Pumps, flow meter and radar under a spraying drone's tank need an enclosure. Datum: aircraft centre; y to the nose, z from the arms' plane.

- It hangs from four M5 inserts in the tank's sides: x ±137, y -30 and 170, z -196. They stand 1 mm proud; the walls narrow downward at 3°. Moulding shrinkage shifts them up to 0.7 mm.
- Inside, two pumps reach x ±101, y 59 to 138, down to z -348.
- It carries a flow meter, 96 x 36 x 60, on the front wall: M4 at x ±38, z -222. Hoses leave upward, ahead of the tank's front at y 232.
- It carries a ground radar, 50 x 70, looking down at (62, 92) through a 38 mm nose; M3 at y ±28 from there.
- A 30 mm filter bowl at (0, 92) is unscrewed by hand from below.
- Cables enter at the front, x 70.
- Leaks must not collect. Mud, sun, chemicals. 400 a year.

This is a deep open tub with light loads, so I vacuum form it upside down over a plug, in ASA for sun, with a 2 mm wall. The sides narrow downward at 3°, which releases the plug and matches the tank. The front and rear turn in at z -263, and the sides at z -284, toward a smaller floor at z -385. Edges are rounded to 30 mm so that the sheet does not thin sharply.

The front wall stands at y 288. That leaves room behind it for the 36 mm meter, and an open gap above through which the hoses rise.

The floor has a 60 mm window, for fingers round the filter bowl, and a 40 mm one for the radar's nose. Four 8 mm drains let leaks out. A 32 mm notch at the front rim admits the cables, so the housing comes off without threading them through a hole.

The four holes over the inserts are 6.5 mm for M5 screws, to follow the tank's shrinkage.

The part in build123d (millimetres):

```python
"""Pump housing."""

import math
from collections import namedtuple
from functools import cache
from build123d import *

UP = (0, 0, 1)
DOWN = (0, 0, -1)
AFT = (0, -1, 0)
BOTH = (1, -1)
PITCH = {3: 0.5, 4: 0.7, 5: 0.8, 6: 1.0, 8: 1.25, 9.73: 0.907, 10: 1.0, 20: 1.5}  # ISO 261, fine from M10 on; 9.73 is G1/8 of ISO 228
Bore = namedtuple("Bore", "at way d depth thread blind fit", defaults=(0, False, False))  # thread: its tapped length


def sin(degrees):
    return math.sin(math.radians(degrees))


def cos(degrees):
    return math.cos(math.radians(degrees))


def tan(degrees):
    return math.tan(math.radians(degrees))


BAND_HALF = 138
BAND_TOP = -172
BAND_DRAFT = 3
SUMP_Y = 92
HOUSING_WALL, HOUSING_RIM, HOUSING_KNEE, HOUSING_FLOOR, HOUSING_ROUND = 2, -180, -258, -385, 30
HOUSING_FRONT, HOUSING_REAR, HOUSING_SOLE = 288, -102, (112, 28, 172)
RIM_NOTCH = Bore((70, HOUSING_FRONT, HOUSING_RIM - 10), AFT, 32, 2 * HOUSING_WALL)
INSERT_Y, INSERT_Z, INSERT_D, INSERT_L, INSERT_FLANGE = (-30, 170), -196, 10, 12, (14, 1)  # heat-set in closed pockets of the wall
INSERT_PASS = 6.5  # the holes over the inserts are wide, for the tank's shrinkage
FILTER_WINDOW = 60
DRAINS, DRAIN_D, RADAR_X, RADAR_WINDOW = [(x * 70, y) for x in BOTH for y in (48, 148)], 8, 62, 40
METER_Z = -222


def peg(d, start, way, length, mode=Mode.ADD):
    add(Solid.make_cylinder(d / 2, length, Plane(start, z_dir=way)), mode=mode)


def drill(holes):
    tools = []
    for hole in holes:
        core = hole.d - PITCH[hole.d] if hole.thread else hole.d
        tip = core / 2 / tan(59) if hole.blind else 0
        step = [(hole.d / 2, hole.thread), (core / 2, hole.thread)] if 0 < hole.thread < hole.depth else []
        profile = [(0, -0.5), (hole.d / 2, -0.5), *step, ((core if step else hole.d) / 2, hole.depth), (0, hole.depth + tip)]
        section = Face(Wire.make_polygon([(r * cos(20), r * sin(20), z) for r, z in profile]))
        tools.append(Plane(hole.at, z_dir=hole.way) * Solid.revolve(section, 360, Axis.Z))
    add(tools, mode=Mode.SUBTRACT)


def facet(a, b, c):
    """The plane through three points that run anticlockwise, seen from outside."""
    return Plane(a, z_dir=(Vector(b) - Vector(a)).cross(Vector(c) - Vector(a)))


def wall(a, b, z, lean):
    """The plane over the line a to b at height z; it leans in as it rises."""
    out = Vector(a[1] - b[1], b[0] - a[0]).normalized()
    return Plane((*a, z), z_dir=out * cos(lean) + Vector(0, 0, sin(lean)))


def faceted(planes, radius, inset, blank=None):
    """The body behind the planes and their mirror images, with rounded edges, less an even skin."""
    twins = [Plane((-p.origin.X, p.origin.Y, p.origin.Z), z_dir=(-p.z_dir.X, p.z_dir.Y, p.z_dir.Z)) for p in planes if abs(p.z_dir.X) > 1e-6]
    with BuildPart() as body:
        add(blank or Solid.make_box(1200, 1200, 1200, Plane((-600, -600, -600))))
        for plane in planes + twins:
            split(bisect_by=plane.offset(-radius), keep=Keep.BOTTOM)
        offset(amount=radius - inset, kind=Kind.ARC)
    return body.part


def spot(place, *point):
    return (place * Pos(*point)).position


def aim(place, *way):
    return spot(place, *way) - place.position


def upright_walls(half, rear, front, z, lean):
    return [wall((0, front), (half, front), z, lean), wall((half, front), (half, rear), z, lean), wall((half, rear), (0, rear), z, lean)]


def funnel_walls(upper, lower):
    """Side, rear and front between two levels (half width, rear, front, z), and the floor."""
    (x0, r0, f0, z0), (x1, r1, f1, z1) = upper, lower
    return [facet((x0, 0, z0), (x1, 0, z1), (x0, 1, z0)), facet((0, r0, z0), (0, r1, z1), (1, r0, z0)),
            facet((0, f0, z0), (1, f0, z0), (0, f1, z1)), Plane((0, 0, z1), z_dir=DOWN)]


HOUSING_INSERTS = [Bore((s * (BAND_HALF + (INSERT_Z - BAND_TOP) * tan(BAND_DRAFT)), y, INSERT_Z), (-s * cos(BAND_DRAFT), 0, sin(BAND_DRAFT)), INSERT_D, INSERT_L)
                   for s in BOTH for y in INSERT_Y]
HOUSING_HALF = BAND_HALF + (INSERT_FLANGE[1] + HOUSING_WALL) / cos(BAND_DRAFT)
METER_PLACE = Location((0, HOUSING_FRONT + (METER_Z - BAND_TOP) * tan(BAND_DRAFT) - HOUSING_WALL / cos(BAND_DRAFT), METER_Z), (-BAND_DRAFT, 0, 0))
METER_TAPS = [Bore((s * 38, 0, 0), AFT, 4, 10, 8, True) for s in BOTH]
RADAR_TAPS = [Bore((0, s * 28, 0), UP, 3, 9, 7, True) for s in BOTH]
HOUSING_HOLES = [*[Bore(tuple(Vector(h.at) - Vector(h.way) * (INSERT_FLANGE[1] + HOUSING_WALL)), h.way, INSERT_PASS, 3) for h in HOUSING_INSERTS],
                 *[Bore(tuple(spot(METER_PLACE, h.at[0], HOUSING_WALL, 0)), tuple(aim(METER_PLACE, *AFT)), 4.5, 3) for h in METER_TAPS],
                 *[Bore((RADAR_X, SUMP_Y + h.at[1], HOUSING_FLOOR), UP, 3.4, 3) for h in RADAR_TAPS],
                 *[Bore((x, y, HOUSING_FLOOR), UP, DRAIN_D, 3) for x, y in DRAINS]]


@cache
def housing_body(inset):
    rim = (HOUSING_HALF, HOUSING_REAR, HOUSING_FRONT)
    return faceted([Plane.XY.offset(HOUSING_RIM + 60), *upright_walls(*rim, BAND_TOP, -BAND_DRAFT),
                    *funnel_walls((*rim, HOUSING_KNEE), (*HOUSING_SOLE, HOUSING_FLOOR))], HOUSING_ROUND, inset)


with BuildPart() as housing:
    add(housing_body(0))
    split(bisect_by=Plane.XY.offset(HOUSING_RIM), keep=Keep.BOTTOM)
    add(housing_body(HOUSING_WALL), mode=Mode.SUBTRACT)
    for x, d in ((RADAR_X, RADAR_WINDOW), (0, FILTER_WINDOW)):
        peg(d, (x, SUMP_Y, HOUSING_FLOOR), UP, HOUSING_WALL, Mode.SUBTRACT)
    drill([*HOUSING_HOLES, RIM_NOTCH])

result = housing.part
```
